Each arm of a folding drone is a tube held at its inner end between two body plates. This part grips it. x runs outward along the arm from the body's centre, and z up from the arm's axis.

- Tube: 40 mm outside, 1.2 mm wall, inner end at x = 84. It must stop there when pushed in. The motor's leads, a bundle 9.5 mm thick, enter it at that end.
- Plates: faces at z = -28 and z = +24. They are to be held apart at that distance.
- Plate holes: M4 at x = 90 and 134, y = ±25; one more in the lower plate at x = 90, y = 0, for a screw that sets the tube's angle through a 4.2 mm hole in its underside.
- Rotor pull: 125 N upward at x = 800.
- Room: x from 76 to 150, y within ±35. On some arms M3 screw heads, 5.7 mm across and 1.65 mm high, stand in it: on the lower plate at x = 112, y = -18, and under the upper plate at x = 123, y = 4 or -4. All six clamps are alike and must clear them.
- The tube can be taken out again after damage.
- Outdoor air, some spray mist.
- 1,200 a year.

The grip has to resist a long lever, so length along the tube matters most. I use two cheeks, bearing at about x = 89.5 and x = 134. The outer one then takes 125 × 710.5 / 44.5 = 2.0 kN. A single short ring would see far more.

Two 2 mm side webs join the cheeks. The plan is a constant hollow section, so it can be sawn from a 6061-T6 extrusion, and 1,200 a year pays for the die. Both cheeks are bored in one pass to 40.1 mm, which keeps them in line. A 1.5 mm lip at the inner end stops the tube, and a chamfer leads it in.

A 1.5 mm slit opens one side. The frame bolts on that side draw it shut, so the same four M4 bolts hold the plates and grip the tube. The block is 52 mm tall and spaces the plates. A threaded hole below takes the angle screw.

The model, in CadQuery:

```python
"""Arm clamp. Stands between the plates, x from the craft's centre. The webs carry the arm's moment, the tube stops on the lip,
and the bolts on the slit side draw it shut, at 2 N m."""

import cadquery as cq

CLEAR = {2.5: 2.9, 3: 3.4, 4: 4.5, 5: 5.5}
LEAD_IN = 0.5                   # at the mouth of the tube's bore
CLAMP_W, CLAMP_T, CLAMP_UP, CLAMP_DOWN, CLAMP_SLIT = 60, 10, 24, 28, 1.5
CLAMP_RADII, CLAMP_BOLT_Y, CLAMP_WEB, CLAMP_LIP = (90, 134), 25, 2, 1.5
ROOT_D = 40
ROOT_START = 84

CLAMP_FROM, CLAMP_TO, CLAMP_BORE = ROOT_START - CLAMP_LIP, CLAMP_RADII[1] + CLAMP_T / 2, ROOT_D + 0.1


def rounded_block(x, length, width, radius):
    """A block of the clamp's full height, centred on x, with its upright edges rounded."""
    return (
        cq.Workplane("XY", origin=(x, 0, -CLAMP_DOWN))
        .rect(length, width)
        .extrude(CLAMP_UP + CLAMP_DOWN)
        .edges("|Z")
        .fillet(radius)
    )


def clamp_body():
    """Two cheeks joined by a web at each side."""
    outer = rounded_block((CLAMP_FROM + CLAMP_TO) / 2, CLAMP_TO - CLAMP_FROM, CLAMP_W, 2)
    window = rounded_block(
        sum(CLAMP_RADII) / 2, CLAMP_RADII[1] - CLAMP_RADII[0] - CLAMP_T, CLAMP_W - 2 * CLAMP_WEB, 3
    )
    return outer.cut(window)


# the tube's bore, with the lip at its inner end and the lead-in at its mouth
bore = (
    cq.Workplane("XY")
    .polyline([
        (CLAMP_FROM, 0),
        (CLAMP_FROM, CLAMP_BORE / 2 - CLAMP_LIP),
        (ROOT_START, CLAMP_BORE / 2 - CLAMP_LIP),
        (ROOT_START, CLAMP_BORE / 2),
        (CLAMP_TO - LEAD_IN, CLAMP_BORE / 2),
        (CLAMP_TO, CLAMP_BORE / 2 + LEAD_IN),
        (CLAMP_TO, 0),
    ])
    .close()
    .revolve(360, (0, 0, 0), (1, 0, 0))
)

slit = cq.Workplane("XY").box(2 * CLAMP_TO, CLAMP_W, CLAMP_SLIT, centered=(False, False, True))

clamp = (
    clamp_body()
    .cut(bore)
    .cut(slit)
    .copyWorkplane(cq.Workplane("XY", origin=(0, 0, CLAMP_UP)))
    .pushPoints([(x, y) for x in CLAMP_RADII for y in (CLAMP_BOLT_Y, -CLAMP_BOLT_Y)])
    .hole(CLEAR[4], CLAMP_UP + CLAMP_DOWN)
    .copyWorkplane(cq.Workplane("XY"))
    .pushPoints([(CLAMP_RADII[0], 0)])
    .hole(4, CLAMP_DOWN)
)

result = clamp
```
